When nobody is using it, the hand pendant of a driverless forklift hangs on the side of the truck's column. Make its holder.

Take the midpoint between two M4 threads in the column as zero; they lie 18 above and 18 below. The column's side is flat.

The pendant weighs 0.5 kg, centred some 50 out from the column's side. Its handle is 36 wide with a flat back, from a heel at −31 up to +37, and has recesses over the screw heads. Above +37 the back of its head leans away from the column by 14°. The head is up to 74 wide and 84 long and needs backing, since people hit the stop button on it while it hangs there. Six 12 mm magnets sit in the back: two at height 0, and four at 43 and 77 up the slope from +37, all 9 either side of the middle.

The cord leaves downward from the handle. It should lift off with one hand. 150 a year.

The magnets decide the material: it must be steel. I fold it from 2 mm S235 sheet, laser cut, so one piece does everything.

- Two wings, 42 apart inside, guide the 36 mm handle with 3 mm of play each side. They stand 17 high over a length of 40, enough to find by feel.
- A ledge at −31, 13 high, carries the weight under the heel. That weight is centred some 37 mm outside the ledge's edge, so the magnets must keep the pendant from tipping off: 5 N × 37 mm, over the 126 mm from the ledge up to the middle of the head's four, asks 1.5 N of them together. The cord hangs free below.
- The back follows the pendant: flat to +37, then 88 mm at 14° behind the head.

A blow on the stop button would bend that leaning part, so its top edge is folded back to rest on the column. The back is 38 wide, which covers all six magnets.

Two 4.5 mm holes take the screws, whose heads sit in the pendant's recesses.

The part in build123d (millimetres):

```python
"""Pendant cradle. Holds the handle between two wings and on a ledge; its back runs up behind the stop button and is propped on the column.
The origin is the midpoint between the threads, on the column's side; y runs up and z out from the column."""

import math
from build123d import *

SIDES = (-1, 1)
CLEAR = {3: 3.4, 4: 4.5, 5: 5.5, 6: 6.6, 8: 9, 10: 11, 12: 13.5, 16: 17.5, 22: 22.5}
CRADLE_T = 2
CRADLE_HALF = 23
CRADLE_BACK = 88
CRADLE_WING = (-16, 24, 17)
PENDANT_HEEL = -31
PENDANT_KNEE = 37
PENDANT_LEAN = 14


def polar(r, angle, at=(0, 0)):
    return at[0] + r * math.cos(math.radians(angle)), at[1] + r * math.sin(math.radians(angle))


def path(corners, close=False):
    """Lines through corners (u, v), rounded where a corner is (u, v, radius)."""
    points, ends = [Vector(*c[:2]) for c in corners], []
    for k, (p, c) in enumerate(zip(points, corners)):
        if len(c) < 3:
            ends.append((p, None, p))
            continue
        a, b = (points[k - 1] - p).normalized(), (points[(k + 1) % len(points)] - p).normalized()
        half = math.radians(a.get_angle(b)) / 2
        ends.append((p + a * c[2] / math.tan(half), p + (a + b).normalized() * c[2] * (1 / math.sin(half) - 1), p + b * c[2] / math.tan(half)))
    edges = []
    for k, (start, middle, end) in enumerate(ends):
        if middle is not None:
            edges.append(Edge.make_three_point_arc(start, middle, end))
        if (close or k < len(ends) - 1) and (ends[(k + 1) % len(ends)][0] - end).length > 1e-6:
            edges.append(Edge.make_line(end, ends[(k + 1) % len(ends)][0]))
    return Wire(edges)


def outline(*corners, mode=Mode.ADD):
    """Adds a closed outline to the sketch in hand."""
    area = sum(a[0] * b[1] - a[1] * b[0] for a, b in zip(corners, corners[1:] + corners[:1]))
    add(Face(path(corners if area > 0 else corners[::-1], close=True)), mode=mode)


def inset(corners, by):
    """An open run of corners moved to its left, as the other face of a bent strip."""
    moved = []
    for k, c in enumerate(corners):
        p = Vector(*c[:2])
        ways = [w.normalized() for w in ([p - Vector(*corners[k - 1][:2])] if k else [])
                + ([Vector(*corners[k + 1][:2]) - p] if k < len(corners) - 1 else [])]
        a, b = (Vector(-w.Y, w.X) for w in (ways[0], ways[-1]))
        q = p + (a + b) * by / (1 + a.dot(b))
        moved.append((q.X, q.Y, c[2] - math.copysign(1, ways[0].cross(ways[-1]).Z) * by) if len(c) > 2 else (q.X, q.Y))
    return moved


def strip(corners, t):
    """Adds the section of a bent strip, t thick to the left of its run."""
    outline(*corners, *reversed(inset(corners, t)))


def drum(d, z0, z1, places=((0, 0, 0),), mode=Mode.ADD):
    with Locations(*places), Locations((0, 0, z0)):
        Cylinder(d / 2, z1 - z0, align=(Align.CENTER, Align.CENTER, Align.MIN), mode=mode)


def bore(d, z0, z1, places=((0, 0, 0),)):
    drum(d, z0, z1, places, Mode.SUBTRACT)


CRADLE_HOLES = [(0, s * 18) for s in SIDES]

t, half, (top, out) = CRADLE_T, CRADLE_HALF, polar(CRADLE_BACK, PENDANT_LEAN, (PENDANT_KNEE, CRADLE_T))
with BuildPart() as p:
    with BuildSketch(Plane.XZ.offset(-CRADLE_WING[1])):
        strip([(-half, CRADLE_WING[2]), (-half, 0, 2 * t), (half, 0, 2 * t), (half, CRADLE_WING[2])], t)
    extrude(amount=CRADLE_WING[1] - CRADLE_WING[0])
    with BuildSketch(Plane.YZ):  # ledge and back
        strip([(top, 0), (top, out, 2 * t), (PENDANT_KNEE, t, t), (PENDANT_HEEL, t, t), (PENDANT_HEEL, 13)], t)
    extrude(amount=half - 2 * t, both=True)
    bore(CLEAR[4], 0, t, CRADLE_HOLES)

result = p.part
```
